Please design the joint between a drone's side rail and its cross beam. We need 4,000 a year.

The datum is where the rail's axis meets the beam's flat face: u across, v up the face, n out of it. The rail is a 40 x 40 x 2 square tube, tipped 19.7° from n toward −v, its end cut parallel to the face and 6 mm off it. It has 5.5 mm holes for M5 screws in its top and bottom walls, 9 mm either side of the middle and 34 mm along the axis from the datum.

The beam offers M6 bolts at u 0, v 25.5 and −31.5, with their nuts on your side, and 6.1 mm dowel holes at (14, 25.5) and (−14, −31.5). Leads pass through a 25 mm hole at the datum into the rail: two of 8 mm, two of 5.3 and one of 4.

The joint sees 120 N·m of bending about u and 70 N·m of twist, in spray and dust.

The joint must turn a 19.7° corner, carry 120 N·m and leave its middle open. I make it one A380 die casting, a 6 mm flange with a hollow spigot that enters the rail by about 44 mm. At 4,000 a year that beats welding, which would soften the tube.

The bolts are 57 mm apart, so bending pulls one with 120 / 0.057 = 2.1 kN. The flange, 44 wide, then bears about 85 MPa beside the spigot; A380 yields near 160.

Bolt friction alone may not hold the twist. Two 6 mm dowels pressed into the flange, 63.5 mm apart, take up to 1.1 kN each.

The spigot has 0.75° of draft, so it stands 0.1 to 0.75 mm clear of the rail's walls, and epoxy fills that gap. The cable way is still 25.6 x 20.6 mm at its narrow end. The walls above and below it are nearly 7 mm thick at the M5 threads.

CAD program (FreeCAD, mm):

```python
"""Rail end. A flange on the beam and a hollow spigot in the rail, with the cables' way through it."""

import math
import FreeCAD as App
import Part
from FreeCAD import Vector

DRAFT = 1.5
CLEAR = {3: 3.4, 4: 4.5, 5: 5.5, 6: 6.6}
LEAD_IN = 0.4
LEAN = 12  # both beams lean forward
FRONT = App.Placement(Vector(0, -248, 494), App.Rotation(Vector(1, 0, 0), LEAN))
REAR = App.Placement(Vector(0, 259, 445), App.Rotation(Vector(1, 0, 0), LEAN))
BEAM_W = 40
RAIL_LIFT = 3
RAIL_FLANGE, RAIL_SPIGOT, RAIL_BOLT, RAIL_SCREW_AT, RAIL_SCREW_X = 6, 50, 28.5, 34, 9
RAIL_PINS = [(s * 14, s * RAIL_BOLT) for s in (-1, 1)]
RAIL_PIN_D = 6
RAIL_PIN_PRESS = RAIL_PIN_D - 0.02
UP = (0, 0, 1)


def tan(degrees):
    return math.tan(math.radians(degrees))


def spot(frame, x=0, y=0, z=0):
    return frame.multVec(Vector(x, y, z))


def way(frame, *direction):
    return frame.Rotation.multVec(Vector(*direction)).normalize()


def outline(x0, x1, y0, y1, z, r):
    """A closed wire round a rectangle with rounded corners, at height z."""
    runs = []
    for x, y, turn in [(x1 - r, y0 + r, -90), (x1 - r, y1 - r, 0), (x0 + r, y1 - r, 90), (x0 + r, y0 + r, 180)]:
        angles = [math.radians(turn + a) for a in (0, 45, 90)]
        runs.append([Vector(x + r * math.cos(a), y + r * math.sin(a), z) for a in angles])
    edges = []
    for k, (start, middle, end) in enumerate(runs):
        edges.append(Part.LineSegment(runs[k - 1][2], start).toShape())
        edges.append(Part.Arc(start, middle, end).toShape())
    return Part.Wire(edges)


def drafted(x0, x1, y0, y1, z0, z1, r=2, angle=DRAFT):
    """A prism that is widest at z0 and narrows toward z1."""
    inset = abs(z1 - z0) * tan(angle)
    wide = outline(x0, x1, y0, y1, z0, r)
    narrow = outline(x0 + inset, x1 - inset, y0 + inset, y1 - inset, z1, r - inset)
    return Part.makeLoft([wide, narrow], True, True)


def lathed(profile):
    """A body of revolution about z from corners (r, z)."""
    points = [Vector(r, 0, z) for r, z in profile]
    return Part.Face(Part.makePolygon(points + points[:1])).revolve(Vector(0, 0, 0), Vector(0, 0, 1), 360)


def bore(at, along, d, depth, kind="plain"):  # kind: plain, ream, tap
    """What a drill, reamer or tap takes away; threads stand at their major diameter."""
    r = d / 2
    profile = [(0, -0.5), (r, -0.5), (r, depth), (0, depth + 0.6 * r)]
    if kind == "ream":
        profile[1:2] = [(r + LEAD_IN, -0.5), (r + LEAD_IN, 0), (r, LEAD_IN)]
    place = App.Placement(Vector(at), App.Rotation(Vector(0, 0, 1), Vector(along)))
    return lathed(profile).transformed(place.toMatrix())


RAIL_FROM, RAIL_TO = spot(FRONT, 0, BEAM_W / 2, RAIL_LIFT), spot(REAR, 0, -BEAM_W / 2, -RAIL_LIFT)
RAIL_MITRE = math.degrees((RAIL_TO - RAIL_FROM).getAngle(way(FRONT, 0, 1, 0)))
# the beam's face, seen from a rail end: z along the rail, y up
RAIL_FACE = App.Placement(Vector(0, 0, 0), App.Rotation(Vector(1, 0, 0), -RAIL_MITRE))
RAIL_CORE = (-14.5, 14.5, -12, 12)
RAIL_END_HOLES = [
    *(bore(spot(RAIL_FACE, 0, y - RAIL_LIFT, 0), way(RAIL_FACE, *UP), CLEAR[6], RAIL_FLANGE + 0.5) for y in (-RAIL_BOLT, RAIL_BOLT)),
    *(bore(spot(RAIL_FACE, x, y - RAIL_LIFT, 0), way(RAIL_FACE, *UP), RAIL_PIN_PRESS, RAIL_FLANGE + 0.5, "ream") for x, y in RAIL_PINS),
    *(bore((x, s * 17.5, RAIL_SCREW_AT), (0, -s, 0), 5, 8.5, "tap") for x in (-RAIL_SCREW_X, RAIL_SCREW_X) for s in (-1, 1)),
]

above_flange = Part.makeBox(200, 200, 100, Vector(-100, -100, RAIL_FLANGE)).transformed(RAIL_FACE.toMatrix())
behind_face = Part.makeBox(200, 200, 100, Vector(-100, -100, -100)).transformed(RAIL_FACE.toMatrix())

end = drafted(-22, 22, -37.5, 33, -15, 22, 6).cut(above_flange)
end = end.fuse(drafted(-18.1, 18.1, -18.1, 18.1, -15, RAIL_SPIGOT, 2.5, 0.75))
end = end.cut(behind_face).removeSplitter()
end = end.cut(drafted(*RAIL_CORE, -15, RAIL_SPIGOT + 1, 4))

for hole in RAIL_END_HOLES:
    end = end.cut(hole)

result = end.removeSplitter()
Part.show(result)
```
